Hold a 5 kg battery down in a mobile robot, and carry the motor driver above it. Zero is the top of the chassis plate at the battery's centre.

The battery is 160 mm across and 190 mm long, and its top is at 102 mm. It enters from below and needs 3 mm of play on each side. A 9 mm foam pad on top should be squeezed to 6 mm. The chassis offers four M4 threads at ±98 across and ±45 lengthwise.

The driver weighs 430 g. Its four M4 holes are at ±70 and ±38, and its screws can be reached only from above.

On each side a motor cable moves up and down on the cross centre line; keep a lane 14 mm wide free from 95 mm outward. The wheel carriers begin at 122 mm.

In a van, allow 3 g upward, 150 N. We make 300 a year.

A bridge over the battery does both jobs. It is laser cut from 2 mm DC01 sheet and bent four times, which needs no tooling at 300 a year, then zinc plated.

The legs stand 166 mm apart inside, giving the 3 mm of play. The top's underside is at 108 mm, so the pad is squeezed by a third. At 120 mm wide, the strap takes in the driver's hole pattern. With 150 N at mid-span, and the ends taken as hinged, 150 × 168 / 4 over 80 mm³ gives 79 MPa; the sheet yields at 140 or more.

Four 5.4 mm holes take clinch nuts, so the driver is screwed on from above. The feet end at 108 mm, clear of the wheel carriers, and have 5.5 mm holes that forgive bending errors. A 14 mm slot in each foot leaves the cable's lane open.

The model, in FreeCAD:

```python
"""Battery strap."""

import math
import FreeCAD as App
import Part
from FreeCAD import Vector

SHEET = 2  # bent steel brackets; a bend's inside radius is one thickness
CLEAR = {2: 2.4, 3: 3.4, 4: 4.5, 5: 5.5, 6: 6.6, 10: 10.5}  # clearance holes
CLINCH_HOLE = 5.4
CHASSIS_Z = 61
CHASSIS_T = 8
LEAD_BAY = (95, 7)
WHEEL_W = 45
BATTERY = (160, 190, 110)
STRAP_W = 120
STRAP_FOOT = 108
STRAP_SCREW = (98, 45)
BATTERY_PLAY = 3
PAD_GAP = 6  # it squeezes the foam by a third
DRIVER_SCREW = (70, 38)
CHASSIS_TOP = CHASSIS_Z + CHASSIS_T
BATTERY_Z = CHASSIS_Z
STRAP_TOP = BATTERY_Z + BATTERY[2] + PAD_GAP + SHEET


def four(x, y, centre=(0, 0)):
    return [(centre[0] + i * x, centre[1] + j * y) for j in (-1, 1) for i in (1, -1)]


def pair(x, y=0, centre=(0, 0)):
    return [(centre[0] + i * x, centre[1] + y) for i in (1, -1)]


MID = SHEET / 2
STRAP_LEG, STRAP_RISE = BATTERY[0] / 2 + BATTERY_PLAY + MID, STRAP_TOP - CHASSIS_TOP - MID
STRAP_LINE = [(-STRAP_FOOT, MID), (-STRAP_LEG, MID), (-STRAP_LEG, STRAP_RISE), (STRAP_LEG, STRAP_RISE), (STRAP_LEG, MID), (STRAP_FOOT, MID)]


def cylinders(places, d, z, height):
    return [Part.makeCylinder(d / 2, height, Vector(x, y, z)) for x, y in places]


def edges_at(shape, centres):
    return [e for e in shape.Edges if any(e.CenterOfMass.distanceToPoint(c) < 0.01 for c in centres)]


def bent(line, width, thickness=SHEET):
    """A bent bracket about its middle line in XZ, centred on y = 0."""
    points = [Vector(x, 0, z) for x, z in line]
    ways = [(b - a).normalize() for a, b in zip(points, points[1:])]
    normals = [Vector(-w.z, 0, w.x) for w in (ways[0], *ways, ways[-1])]
    mitres = [(a + b) * (thickness / 2 / (1 + a.dot(b))) for a, b in zip(normals, normals[1:])]
    outline = [p - m for p, m in zip(points, mitres)] + [p + m for p, m in zip(points, mitres)][::-1]
    section = Part.Face(Part.makePolygon(outline + outline[:1]))
    section.translate(Vector(0, -width / 2, 0))
    bracket = section.extrude(Vector(0, width, 0))
    inner, outer = [], []
    for point, mitre, a, b in zip(points[1:], mitres[1:], ways, ways[1:]):
        inside = math.copysign(1, -a.cross(b).y)
        inner.append(point + mitre * inside)
        outer.append(point - mitre * inside)
    bracket = bracket.makeFillet(thickness, edges_at(bracket, inner))
    return bracket.makeFillet(2 * thickness, edges_at(bracket, outer))


def lead_slots(inner):
    """A slot on each side, from this x outward, for the motors' cables."""
    slots = []
    for x, y in pair(inner + WHEEL_W):
        slot = Part.makeBox(2 * WHEEL_W, 2 * LEAD_BAY[1], SHEET, Vector(x - WHEEL_W, y - LEAD_BAY[1], 0))
        upright = [e for e in slot.Edges if e.BoundBox.ZLength > SHEET / 2]
        slots.append(slot.makeFillet(4, upright))
    return slots


strap = bent(STRAP_LINE, STRAP_W)
strap = strap.cut(cylinders(four(*STRAP_SCREW), CLEAR[5], 0, SHEET))
strap = strap.cut(lead_slots(LEAD_BAY[0]))
strap = strap.cut(cylinders(four(*DRIVER_SCREW), CLINCH_HOLE, STRAP_RISE - SHEET, 2 * SHEET))

result = strap
Part.show(result)
```
